Each rear fender of a toy tank gets a row of dummy lamps with a bright metallic look. They don't light up.

1. The fender's top is flat there. It has two holes of 2.4 mm, 12 mm apart along the toy; take the point midway between them as the datum. The holes go through the fender, which is 1.5 mm thick there; the wheel turns 9.5 mm below it.
2. Inboard, the hull's wall stands 4.9 mm from the datum. Outboard, the flat ends about 10 mm away.
3. The same piece must fit the left and the right fender.
4. It should read as several round lamps side by side, and have no sharp edges.
5. It is handled in play, on indoor floors.
6. We need 200,000 a year, two for each toy.

Three lamps at 6 mm pitch fit over holes 12 mm apart, so a peg stands under each outer lamp. The row is symmetrical about its middle, which lets one moulding serve both fenders.

Each lamp is half a barrel of 3.3 mm radius and 8.5 mm length, with ends rounded to 1.6 mm. Neighbours overlap by 0.6 mm and so merge into one strong strip. A base 0.9 mm thick joins them. It is 19 mm long and 8.9 mm wide, which leaves about 0.4 mm to the hull's wall.

The material is ABS, moulded and then metallised, because ABS takes a chrome-like coat well. The flat underside is the parting plane, with the pegs on the other side of it. The pegs are 2.34 mm across and 2.6 mm long, and are cemented into the holes. They come out 1.1 mm under the fender, 8.4 mm clear of the wheel. The pegs and the underside must be masked while the row is metallised, because the cement has to grip bare ABS and not the coat.

The model, in CadQuery:

```python
"""Deck lamp."""

import cadquery as cq

GLUE_GAP = 0.06  # what a cemented peg is smaller
LEAD_IN = 0.3
PEG_D = 2.4
DECK_LAMP = dict(bumps=3, pitch=6, length=8.5, r=3.3)

trim = DECK_LAMP

r, half, reach = trim["r"], trim["length"] / 2, trim["pitch"] * (trim["bumps"] - 1) / 2

bump = (
    cq.Workplane("XZ")
    .circle(r)
    .extrude(half, both=True)
    .edges("%CIRCLE")
    .fillet(1.6)
    .intersect(cq.Workplane("XY").box(4 * r, 4 * half, 2 * r, centered=(True, True, False)))
)

row = (
    cq.Workplane("XY")
    .rect(2 * (reach + r + 0.2), 2 * (half + 0.2))
    .extrude(0.9)
    .edges("|Z")
    .fillet(1.5)
)
for i in range(trim["bumps"]):
    row = row.union(bump.translate((i * trim["pitch"] - reach, 0, 0)))

pegs = (
    cq.Workplane("XY")
    .pushPoints([(reach, 0), (-reach, 0)])
    .circle((PEG_D - GLUE_GAP) / 2)
    .extrude(-2.6)
)
row = row.union(pegs).faces("<Z").edges().chamfer(LEAD_IN)

result = row
```
